A toy quadcopter of 80 g stands on four of these, one under each gear pod; each also encloses a motor. Origin on the rotor axis at floor level, x toward the motor, millimetres.
- Pod underside: z 22.8, a pear outline of radius 7.04 about x 0 and 4.74 about x 6.65.
- Motor: 7.0 diameter on x 6.65, its back at z 8.9. The pod only grips its front end; nothing else supports the back.
- The rotor shaft's head, 2.6 across, turns at x 0 down to z 22.0.
- Two thread-forming screws 1.4 x 5 enter the pod from below at (1.6, ±4.4).
- Two 0.7 leads leave the motor's back, turn with a 2.2 radius and rise into the pod's spoke at x 11.85.
- It may take a 1.5 m drop alone.
- Quantity: 800,000 a year.

Foot, motor cover and wire duct are one ABS moulding, drawn off downward from its top face.

The motor slides into a tapered bore, 7.4 mm at the mouth and 7.1 at the back, with 1 mm walls round it. There the bore steps in to 6.2 mm, and this ledge stops the motor being pushed down out of the pod. The pod stops the motor's front at z 24.9, and the ledge lies 16.2 mm below that, at z 8.7, which gives the 16.0 mm motor 0.2 mm of play. Without play, a motor 0.1 mm too long would hold the flange off the pod by as much and take the landing blows itself. Below it the foot narrows to 6.6 mm and is hollow down to a 1 mm sole.

A duct on the inboard side takes the leads. Its channel runs on to z 6.0, below the motor's back, so that they can make their turn. The duct's outside runs down to z 5.0, which leaves a 1 mm floor under the channel. If it ended at z 8.5, just below the motor's back, the channel would cut a slot about 1.8 mm wide in the wall under the duct, and the leads would stand out of it by up to 1 mm. The mould's halves would also have to shut along the slot's sides at only 0.6°, where 3° or more is usual, and would wear and flash there.

The flange follows the pod's outline, just inside it, and is 2.1 mm thick, which leaves 2.9 mm of each screw in the pod. A recess 1.1 mm deep clears the turning shaft head by 0.3 mm.

The part in CadQuery (millimetres):

```python
"""Leg."""

import math
import cadquery as cq

WALL = 1.0
DRAFT = 1.0
MODULE, PINION_TEETH, WHEEL_TEETH = 0.3, 13, 31
MESH_RELIEF = 0.05
MOTOR_OFFSET = MODULE * (PINION_TEETH + WHEEL_TEETH) / 2 + MESH_RELIEF
SHAFT_HEAD_D = 2.6
POD_R = 7.1
POD_NOSE_R = 4.8
POD_BOTTOM = 22.8
MOTOR_D, MOTOR_LEN, MOTOR_FACE_Z = 7.0, 16.0, 24.9
MOTOR_PLAY = 0.1
MOTOR_BACK_Z = MOTOR_FACE_Z - MOTOR_LEN
MOTOR_LEDGE_Z = MOTOR_BACK_Z - 0.2  # play for a motor that is too long
LEG_D, LEG_END_Z, FOOT_D = 9.4, 4.8, 6.6
DUCT_W, DUCT_REACH, DUCT_END_Z = 4.0, 13.4, 5.0  # ends a wall below the leads' channel
LEG_FLANGE_T, LEG_SCREWS = 2.1, [(1.6, -4.4), (1.6, 4.4)]
CLEAR_D = 1.6


def lean(height, angle=DRAFT):
    return height * math.tan(math.radians(angle))


def polar(r, angle):
    return r * math.cos(math.radians(angle)), r * math.sin(math.radians(angle))


def pin(d, z0, z1, at=(0, 0), draft=DRAFT):
    """A drafted boss or cored hole: d across at z0, narrower down toward z1."""
    height = z0 - z1
    cone = cq.Solid.makeCone(
        d / 2, d / 2 - lean(height, draft), height, cq.Vector(*at, z0), cq.Vector(0, 0, -1)
    )
    return cq.Workplane(obj=cone)


def facing_down(x=0):
    """A workplane on the pod's bottom, looking down the leg."""
    return cq.Workplane(cq.Plane((x, 0, POD_BOTTOM), (1, 0, 0), (0, 0, -1)))


def pear(r, nose_r, height, draft, span=MOTOR_OFFSET):
    """Two circles on the x axis, joined by their tangents."""
    a = math.degrees(math.acos((r - nose_r) / span))
    (x0, y0), (x1, y1) = polar(r, a), polar(nose_r, a)
    return (
        facing_down()
        .moveTo(x0, y0)
        .threePointArc((-r, 0), (x0, -y0))
        .lineTo(span + x1, -y1)
        .threePointArc((span + nose_r, 0), (span + x1, y1))
        .close()
        .extrude(height, taper=draft)
    )


def duct(end_z, grow=0):
    length = DUCT_REACH + grow - MOTOR_OFFSET
    outline = (
        cq.Sketch()
        .rect(length, DUCT_W + 2 * grow)
        .vertices()
        .fillet(0.9 + grow / 2)
    )
    return (
        facing_down(MOTOR_OFFSET + length / 2)
        .placeSketch(outline)
        .extrude(POD_BOTTOM - end_z, taper=0.6)
    )


def leg_skin():
    motor = (MOTOR_OFFSET, 0)
    return (
        pin(LEG_D, POD_BOTTOM, LEG_END_Z, motor, 0.6)
        .faces("<Z").edges().fillet(1.0)
        .union(pin(FOOT_D, LEG_END_Z, 0, motor, 3))
        .faces("<Z").edges().fillet(1.2)
        .union(duct(DUCT_END_Z))
        .union(pear(POD_R - 0.1, POD_NOSE_R - 0.1, LEG_FLANGE_T, 10))
    )


def make_leg():
    motor = (MOTOR_OFFSET, 0)
    motor_d = MOTOR_D + MOTOR_PLAY + 2 * lean(POD_BOTTOM - MOTOR_LEDGE_Z, 0.6)
    return (
        leg_skin()
        .cut(pin(motor_d, POD_BOTTOM, MOTOR_LEDGE_Z, motor, 0.6))
        .cut(pin(MOTOR_D - 0.8, MOTOR_LEDGE_Z, LEG_END_Z + WALL, motor))
        .cut(pin(FOOT_D - 2.2, LEG_END_Z + WALL, WALL, motor, 3))
        .cut(duct(LEG_END_Z + WALL + 0.2, -0.95))
        .cut(pin(SHAFT_HEAD_D + 0.7, POD_BOTTOM, POD_BOTTOM - 1.1, draft=5))  # room for the shaft's head
        .copyWorkplane(cq.Workplane("XY", origin=(0, 0, POD_BOTTOM)))
        .pushPoints(LEG_SCREWS)
        .hole(CLEAR_D, LEG_FLANGE_T)
    )


result = make_leg()
```
